A small terminal block stands on two of these, side by side on a DIN rail. Heights count from the upper face of the rail's lips, depths from the front mouth of the block's tunnel.

- Rail: 35 ±0.3 wide, front edge at -7.85; lips 1 thick; trough 25 wide inside and 6.5 deep; panel 7.5 below the lip face.
- Tunnel in the block: 17.6 long, 8.6 x 2.6 at the front, 8.9 x 2.9 at the rear, roof at 10.35 rising to 10.5. Its floor, underside at 6.4, has a slot 2.1 wide, whose centre is 4.0 and 4.6 from the side walls at the front.
- The foot enters the tunnel from the rear without tools, and holds 25 N lengthways, 25 N up and 110 N down.
- It snaps onto the rail by hand, releases with a screwdriver and grips an upright rail.
- Its neighbour is 15.24 away, centre to centre.
- Insulating, V-0, -40 to 105 °C.
- 200,000 a year.

Two snaps in one insulating piece call for a tough plastic: flame-retardant PA6, V0, injection moulded. The rail profile is the same across the foot's 11.2 mm width, so the tool draws along the rail. A side core from above forms the key.

The front hook is fixed and reaches 1.1 mm under its lip. The rear leg springs and, resting on the rail's edge, reaches about 0.95 mm under the other lip. A 45° wedge in the leg's slot meets any rail over 34.6 mm, so at room temperature even the narrowest is gripped, though nominally by only 0.1 mm. At 105 °C the narrowest is not gripped, and the foot can slide down an upright rail: PA6 grows by about 80 millionths per kelvin and steel by 12, so the gap between hook and wedge opens by 34.6 x 85 x 0.000068, or 0.2 mm. The leg must stand 0.3 mm nearer the front hook (RECESS 34.85), which leaves a grip of 0.2 mm at 105 °C; snapping onto a 35 mm rail then spreads the leg by 1.65 mm instead of 1.35. A bead at the leg's end takes the screwdriver. A braced arch deepens the beam between the lips and clears the trough's floor by 0.3 mm.

The key enters the tunnel tip first. Its arm, about 1.7 mm thick, is squeezed 1.0 mm and springs out in front of the mouth; the strain is about 1.5 x 1.7 x 1.0 / 9.3², or 3 %. A solid stop bears at the rear. The key thickens rearwards with the tunnel's taper, which keeps it snug at both ends.

The part in CadQuery (millimetres):

```python
"""Foot. Rail foot with its slide key moulded on.

z = 0 is the underside of the spring leg, 6.4 below the upper face of the rail's lips.
y = 0 lies 0.4 in front of the tunnel's mouth, and y grows rearwards.
x = 0 is the middle of the tunnel's slot, and the farther side wall is on the +x side.
"""

import math

import cadquery as cq

DRAFT, EDGE_R, CORNER_R, SOFT_R = 0.5, 0.35, 0.25, 0.15
DECK = 16.9  # the tunnel's roof at its rear end, above z = 0
PLAY = 0.1
SNUG = 0.05
CHANNEL_Y = 0.4
TUNNEL_RIGHT = 4.75
TUNNEL_H = 2.9
CHANNEL_END = 18
FOOT_W, FOOT_LENGTH, FOOT_TOP, BEAM_Z = 11.2, 42.5, 12.3, 9
RECESS, RAIL_FRONT, RAIL_Z, RAIL_SLOT, HOOK, CATCH = 35.15, -7.45, 6.4, 1.15, 1.1, 1.5
WEDGE = 0.7  # the rail's edge rides on this slope in the leg's slot, which keeps the leg sprung by 0.4
RAIL_BACK, HOOK_Z = RAIL_FRONT + RECESS, RAIL_Z - RAIL_SLOT
NOSE_Y, NOSE_Z, NOSE_R = -11.1, 3.7, 1.8
NOSE_HOLES = [(-5.2, 9, 3), (-9.2, 7.6, 1.8)]  # y, z, diameter
BOSS_Y, BOSS_R = -2.5, 2.2
LEG_T, HINGE_Y, HINGE_Z, BEAD_H, BEAD_R, RAMP = 1.5, 22.9, 10.1, 4.8, 1.8, 0.9
HINGE_TOP = 11.8  # the beam thins here to share the leg's bending
STRUT_T, STRUT_FRONT, STRUT_BACK = 1.3, -1.05, 15.5
TOE_Y, TOE_Z, TOE_TIP, TOE_TOP = 16.5, 4.5, 6.3, 7.8
SOLE_FRONT, SOLE_BACK, SOLE_Z, SOLE_TOP, GROOVE_Z, GROOVE_H = -1.7, 1.1, 0.2, 1.3, 1.5, 1.3
ARCH_Z, ARCH_T, ARCH_FOOT, ARCH_CROWN, WINDOW_CROWN = 5.2, 1.2, 2, (7.5, 4.4), (7, 5.6)
KEY_W, KEY_T, KEY_Z, WEB_W, WEB_Y = 7.6, 2.5, 14.2, 2, -6.8
TIP_HALF, KEY_TIP, ARM_T, ARM_KNEE, SHOULDER_RAKE = 2.3, -11, 1.7, -2.5, 0.25
LOOP_Y, LOOP_LEFT, LOOP_RIGHT, FINGER_X = -9, -0.7, 1.1, 3.3
FINGER_END, STOP_T = 1.6, 1.5  # the arm's end inside the tunnel, and the stop behind the channel


def round_corners(sketch, points):
    """Rounds each corner (u, v, radius) of a closed wire and returns its face; those without a radius get CORNER_R."""
    corners = [(*point, CORNER_R)[:3] for point in points]
    face = cq.Face.makeFromWires(sketch.val())
    for radius in sorted({corner[2] for corner in corners}):
        places = [sketch.plane.toWorldCoords((u, v)) for u, v, r in corners if r == radius]
        vertices = face.Vertices()
        face = face.fillet2D(
            radius, [min(vertices, key=lambda vertex: (vertex.Center() - place).Length) for place in places])
    return face


def section(face, x, inset):
    """The outline of a face on the YZ plane, drawn in by inset and moved to x."""
    edges = []
    for edge in face.outerWire().Edges():
        places = [edge.positionAt(t) for t in (0, 0.5, 1)]
        normals = [edge.tangentAt(t).cross(cq.Vector(1, 0, 0)) for t in (0, 0.5, 1)]
        probe = places[1] + normals[1] * 0.01
        inward = 1 if cq.Vertex.makeVertex(*probe.toTuple()).distance(face) < 1e-6 else -1
        start, middle, end = [
            place + normal * (inward * inset) + cq.Vector(x, 0, 0) for place, normal in zip(places, normals)]
        if edge.geomType() == "LINE":
            edges.append(cq.Edge.makeLine(start, end))
        else:
            edges.append(cq.Edge.makeThreePointArc(start, middle, end))
    return cq.Wire.assembleEdges(edges)


def drafted(face, inset):
    """Half the foot's width of a profile, drawn in by inset at its outer end."""
    return cq.Workplane(obj=cq.Solid.makeLoft([section(face, 0, 0), section(face, FOOT_W / 2, inset)], True))


heel, leg, catch, hook = NOSE_Y + FOOT_LENGTH, RAIL_BACK + LEG_T, RAIL_BACK - CATCH, RAIL_FRONT + HOOK
near, far = STRUT_FRONT + STRUT_T, STRUT_BACK - STRUT_T
outline = [
    # Rear strut of the arch, with its toe
    (far, ARCH_Z, 0.5), (far + 0.7, TOE_Z, 0.4), (TOE_Y - 0.6, TOE_Z, 0.5), (TOE_Y, TOE_TIP, 1),
    (TOE_Y - 0.2, TOE_TOP - 0.6, 0.5), (STRUT_BACK, TOE_TOP), (STRUT_BACK, BEAM_Z),
    # Spring leg: sprung hook, its ramp, and the bead for a screwdriver
    (HINGE_Y - 0.4, BEAM_Z, 0.4), (HINGE_Y, HINGE_Z, 0.5), (RAIL_BACK + 0.1, HINGE_Z, 0.8), (RAIL_BACK, BEAM_Z - 0.2, 1),
    (catch + 0.1, RAIL_Z + 0.5), (catch + 0.1, RAIL_Z), (RAIL_BACK, RAIL_Z, SOFT_R), (RAIL_BACK, HOOK_Z + WEDGE),
    (RAIL_BACK - WEDGE, HOOK_Z), (catch, HOOK_Z, SOFT_R),
    (catch + RAMP, 0, 1.6), (heel, 0, BEAD_R), (heel, BEAD_H - 0.9, 1), (leg, BEAD_H, 0.4), (leg, HINGE_TOP, 0.8),
    (HINGE_Y, HINGE_TOP, 2), (HINGE_Y - 2, FOOT_TOP, 2),
    # Nose with the fixed hook
    (NOSE_Y, FOOT_TOP, NOSE_R), (NOSE_Y + 0.3, NOSE_Z, NOSE_R), (hook, NOSE_Z, 0.8), (hook, HOOK_Z),
    (RAIL_FRONT, HOOK_Z, SOFT_R), (RAIL_FRONT, RAIL_Z, SOFT_R), (BOSS_Y, RAIL_Z, BOSS_R), (BOSS_Y, BEAM_Z),
    # Front strut with its groove; its sole clears the rail's trough by 0.3
    (STRUT_FRONT, BEAM_Z), (SOLE_FRONT - 0.1, GROOVE_Z + GROOVE_H), (STRUT_FRONT, GROOVE_Z + GROOVE_H),
    (STRUT_FRONT, GROOVE_Z), (SOLE_FRONT, GROOVE_Z), (SOLE_FRONT, SOLE_Z, 0.4), (SOLE_BACK, SOLE_Z, 0.4),
    (SOLE_BACK, SOLE_TOP)]
window = [(far, ARCH_Z + ARCH_T, 0.6), (far, BEAM_Z), (near, BEAM_Z), (near, ARCH_FOOT, 0.6)]
side, opening = [
    round_corners(
        cq.Workplane("YZ").polyline([point[:2] for point in points]).threePointArc(crown, points[0][:2]).close(), points)
    for points, crown in ((outline, ARCH_CROWN), (window, WINDOW_CROWN))]
slope = FOOT_W / 2 * math.tan(math.radians(DRAFT))
foot = drafted(side, slope).cut(drafted(opening, -slope))
for y, z, d in NOSE_HOLES:
    foot = foot.cut(cq.Workplane(obj=cq.Solid.makeCone(
        d / 2, d / 2 + slope, FOOT_W / 2, cq.Vector(0, y, z), cq.Vector(1, 0, 0))))
foot = foot.faces(">X").edges().fillet(SOFT_R).mirror("YZ", union=True)

# Web under the key, and the stop that takes the push on the wires
half, web, arm = KEY_W / 2, WEB_W / 2, FOOT_W / 2
for width, y, length in ((WEB_W, WEB_Y, CHANNEL_END - WEB_Y), (KEY_W, CHANNEL_END, STOP_T)):
    foot = foot.union(
        cq.Workplane("XY")
        .box(width, length, KEY_Z - FOOT_TOP + 0.1, centered=(True, False, False))
        .translate((0, y, FOOT_TOP - 0.1)))

# Slide key: it goes through the channel tip first, and the loop's arm springs out in front of it.
# A pull on the wires loads the arm as a strut and swings it outward, until its finger meets the tunnel's wall.
right, shoulder, neck, end = TUNNEL_RIGHT - 0.2, CHANNEL_Y - PLAY, FINGER_END + 1.2, CHANNEL_END + STOP_T
key = [(-half, WEB_Y, 1), (-TIP_HALF, KEY_TIP, 0.5), (TIP_HALF, KEY_TIP, 0.5), (arm, ARM_KNEE, 1),
       (arm, shoulder - SHOULDER_RAKE, 0.7), (right, shoulder, 0.1), (right, FINGER_END), (FINGER_X, FINGER_END, 0.5),
       (FINGER_X, -0.5), (arm - ARM_T, -0.9), (arm - ARM_T, ARM_KNEE, 1), (LOOP_RIGHT, LOOP_Y, 0.8),
       (LOOP_LEFT, LOOP_Y, 0.8), (LOOP_LEFT, WEB_Y - 0.1, 0.5), (web + 0.1, WEB_Y - 0.1, 0.4), (web + 0.1, neck),
       (right, neck, 1), (right, end), (-half, end)]
plan = round_corners(
    cq.Workplane("XY", origin=(0, 0, KEY_Z)).polyline([point[:2] for point in key]).close(), key)
foot = foot.union(
    cq.Workplane(obj=cq.Solid.extrudeLinear(plan, cq.Vector(0, 0, KEY_T)))
    .faces(">Z").edges().fillet(SOFT_R))

# The key thickens with the tunnel's draft, so that it sits snug at both ends
foot = foot.union(
    cq.Workplane("YZ")
    .polyline([(neck, KEY_Z), (CHANNEL_END, DECK - TUNNEL_H + SNUG), (CHANNEL_END, DECK - SNUG), (neck, KEY_Z + KEY_T)])
    .close()
    .extrude(half - EDGE_R, both=True))

result = foot
```
